Each control surface on the left wing and tail has a servo behind an opening in the lower skin. Design the hatch that closes it and carries the servo, so both come out together. Six a year.

Datum: the tail skin's outer face under the servo's shaft, at the middle of the arm's thickness (the wing's lies 0.2 deeper), x aft. The opening is 79 x 71, centred at x 10.5 and 22 inboard. Behind it a frame, its face 0.95 inside the datum, has M3 threads on 68 x 48 about the same centre. The frame's window, through which the servo comes out, is 60 x 52 about that centre too. The hatch may stand 3 mm proud.

The servo case is 41 x 20 x 42 and lies on its side, the shaft spanwise and 9.9 inside the datum. Its lugs take four tapping screws of 2.9, at x 10.5 ±24 and 5 above and below the shaft; their seat is 15 inboard of the arm. The arm, 4 thick and 24 long, hangs out through the hatch and swings fore and aft. It stalls at 5.5 N m.

Plate and servo bracket in one piece saves joints in the load path, and two upright posts on a thin plate are easy to print. PA12 also holds tapping screws well.

The plate is 78 x 70 and 2.8 thick, deep enough to sink the M3 heads. It bears on the frame and so stands about 2 proud of the skin; a 1.2 chamfer round the edge softens the step. Under the servo it is recessed to about 1.7, because the case lies only 0.1 from the datum. The recess runs out through the outboard edge, so over 57 mm there the plate clears the frame by 1.1.

Two posts, 8 x 10 and about 18 high, stand beside the case and back up its lugs. At stall the torque is a couple of about 115 N on each post over 48 mm. The pushrod's pull on the arm, 5.5 / 0.024 = 229 N, adds about 115 N fore or aft on each post. It acts 22 outboard of the lugs' seat, so it also twists the servo and pulls one post's screws with about 105 N. Acting 10 above the plate, and the couple also 5 off the post's middle, all this puts about 25 MPa into a post's foot, where PA12 breaks at some 45. The 1.7 plate under the posts is weaker: if 30 mm of its width took a foot's 115 N x 10 mm alone, it would see about 80 MPa. Only the servo, screwed between the posts and holding them upright, relieves it. So the first hatch must hold a stalled servo on the bench before one flies; if it cracks or stays bent, the plate must grow 0.9 thicker outward, which the 3 mm allow. The 2.3 pilot holes run right through the posts' 10 mm, and the screws grip in 7 of them.

A slot 36 x 5.6 lets the arm through with 0.8 on each side.

The model, in CadQuery:

```python
"""Left hatch. The cover of a servo bay; the servo lies on it, screwed to two posts."""

import cadquery as cq

LEFT, RIGHT = -1, 1
BOND = 0.15
TRIM_RADIUS = 6.5
TAIL_SHEET = 0.8
HORN_T = 4
SERVO_L = 41
SERVO_W = 20
SERVO_NOSE = 10
SERVO_LUG = 10
SERVO_HOLES = (48, 10)
SERVO_MID = SERVO_L / 2 - SERVO_NOSE
ARM_T = 4
ARM_TOP = 7
HATCH_L, HATCH_W, HATCH_T, HATCH_CENTRE, HATCH_SCREWS = 78, 70, 2.8, (SERVO_MID, -22), (68, 48)
HATCH_SEAT = TAIL_SHEET
SHAFT_HEIGHT = 9.9


def handed(part, side):
    return part if side == RIGHT else part.mirror("XZ")


BASE = (True, True, False)
PILOT = 2.3  # for 2.9 tapping screws
HATCH_FACE = HATCH_SEAT + BOND - HATCH_T
side = LEFT

lug_y, floor = HORN_T / 2 - ARM_TOP - SERVO_LUG, SHAFT_HEIGHT - SERVO_W / 2

pocket = cq.Workplane("XY", origin=(SERVO_MID, HATCH_CENTRE[1] + 8, floor - 0.05)).box(
    SERVO_HOLES[0] + 9, HATCH_W - 2, 5, centered=BASE
)
posts = (
    cq.Workplane("XY", origin=(SERVO_MID, lug_y - 5, floor - 0.1))
    .pushPoints([(k * (SERVO_L / 2 + 4.2), 0) for k in (-1, 1)])
    .box(8, 10, SERVO_W - 1.4, centered=BASE)
)
pilots = (
    cq.Workplane("XZ", origin=(SERVO_MID, lug_y, SHAFT_HEIGHT))
    .rarray(*SERVO_HOLES, 2, 2)
    .circle(PILOT / 2)
    .extrude(11, both=True)
)
slot = cq.Workplane("XY").slot2D(36, ARM_T + 1.6).extrude(5, both=True)

hatch = (
    cq.Workplane("XY", origin=(*HATCH_CENTRE, HATCH_FACE))
    .box(HATCH_L, HATCH_W, HATCH_T, centered=BASE)
    .edges("|Z")
    .fillet(TRIM_RADIUS)
    .edges("<Z")
    .chamfer(1.2)
    .cut(pocket)
    .union(posts)
    .cut(pilots)
    .cut(slot)
    .faces("<Z")
    .workplane(origin=(*HATCH_CENTRE, HATCH_FACE))
    .rarray(*HATCH_SCREWS, 2, 2)
    .cskHole(2 * 1.7, 2 * 3.36, 90, depth=HATCH_T + 1)
)

result = handed(hatch, side)
```
